Each of a stator's twelve teeth needs a piece on its rear end that keeps the coil off the iron and holds the turns in place. Datum: the core's rear face and the motor's axis.

- Tooth: 4.6 mm wide, with a shoe at the bore (34 mm) and 1.5 mm between shoes. A 1.2 mm hole lies behind it at radius 25.8 mm.
- Slot liners, 0.19 mm thick, lie on the tooth's flanks and stand 2 mm out of the core.
- Coil: 48 turns of 0.6 mm wire, between radii 18.3 and 24.75 mm, up to 3.3 mm high over its seat.
- A ring-shaped circuit board, 1 mm thick, rests 6.2 mm above the core. Its bore has a notch for each tooth, 2.6 mm wide and reaching radius 18.2 mm; the pieces must locate it.
- Nothing may pass radius 26.5 mm or enter the bore.
- 200 V class winding at 105 °C, later surrounded by hot moulding resin.
- 600,000 a year.

Wire tension, heat and 200 V ask for a stiff, flame-retardant insulator, and 600,000 a year ask for a mould. PBT with 30 % glass, grade V0, fits all three.

The saddle has the tooth's own width of 4.6 mm, so the liners run straight from the iron onto its flanks. It is 2.6 mm high: 2 mm for the liners to lap, then a 0.6 mm radius that spares the enamel where the wire turns over.

Two cheeks keep the turns from sliding off. Both are 6.2 mm high, which clears the 5.9 mm top of the coil and gives the board its rest. The inner cheek follows the shoe's outline and stays out of the slot opening. The outer one is 12 mm wide and stays within radius 26.5 mm.

A 1.05 mm peg, 2 mm long, locates the piece in the core. On the inner cheek a tab of 2 × 0.8 mm stands 1 mm up into the board's notch, with 0.3 mm of play a side.

The part in CadQuery (millimetres):

```python
"""Rear insulator. Its tab locates the wiring board."""

import math
import cadquery as cq

MOULD_DRAFT = 0.5
TEETH = 12
CORE_BORE = 34
TOOTH_W = 4.6
SHOE_TIP = 17.5
SHOE_ROOT = 18.1
YOKE_FLAT = 25
SLOT_OPENING = 1.5
PEG_D, PEG_PLAY, PEG_AT, PEG_L = 1.2, 0.15, 25.8, 2
LINER_OVERHANG = 2
SADDLE_R, CHEEK_H, CHEEK_W, WINDING_OD, GATE_FLAT = 0.6, 6.2, 12, 53, 0.15
SADDLE_H = LINER_OVERHANG + SADDLE_R
TAB_W = 2
TAB_INNER = 17.2
TAB_OUTER = 18
RING_BOARD_T = 1


def rise(run, angle):
    return run * math.tan(math.radians(angle))


HALF_PITCH = 180 / TEETH
slot_half = lambda x, gap: rise(x, HALF_PITCH) - gap / 2 / math.cos(math.radians(HALF_PITCH))  # from a tooth's middle to the gap between it and the next
tab = True

half, shoe = TOOTH_W / 2, [(x, slot_half(x, SLOT_OPENING)) for x in (CORE_BORE / 2 - 1, SHOE_TIP)] + [(SHOE_ROOT, TOOTH_W / 2)]

saddle = (
    cq.Sketch()
    .polygon([(-half, 0), (half, 0), (half - 0.03, SADDLE_H), (0.03 - half, SADDLE_H), (-half, 0)])
    .vertices(">Y")
    .fillet(SADDLE_R)
)
insulator = cq.Workplane("YZ", origin=(SHOE_TIP, 0, 0)).placeSketch(saddle).extrude(PEG_AT - SHOE_TIP)

outline = [(x, -y) for x, y in shoe] + shoe[::-1]
inner_cheek = (
    cq.Sketch()
    .polygon(outline + outline[:1])
    .circle(CORE_BORE / 2 + 0.05, mode="s")
)
insulator = insulator.union(
    cq.Workplane("XY").placeSketch(inner_cheek).extrude(CHEEK_H, taper=MOULD_DRAFT)
)

cheek_end = WINDING_OD / 2 - GATE_FLAT
outer_cheek = (
    cq.Sketch()
    .push([((YOKE_FLAT + cheek_end) / 2, 0)])
    .rect(cheek_end - YOKE_FLAT, CHEEK_W)
    .reset()
    .circle(WINDING_OD / 2, mode="i")
)
insulator = insulator.union(
    cq.Workplane("XY").placeSketch(outer_cheek).extrude(CHEEK_H, taper=MOULD_DRAFT)
)

peg = (
    cq.Workplane("XY", origin=(PEG_AT, 0, 0))
    .circle((PEG_D - PEG_PLAY) / 2)
    .extrude(-PEG_L)
    .faces("<Z")
    .edges()
    .chamfer(0.2)
)
insulator = insulator.union(peg)

if tab:
    insulator = insulator.union(
        cq.Workplane("XY", origin=(TAB_INNER, 0, CHEEK_H))
        .box(TAB_OUTER - TAB_INNER, TAB_W, RING_BOARD_T, centered=(False, True, False))
    )

result = insulator
```
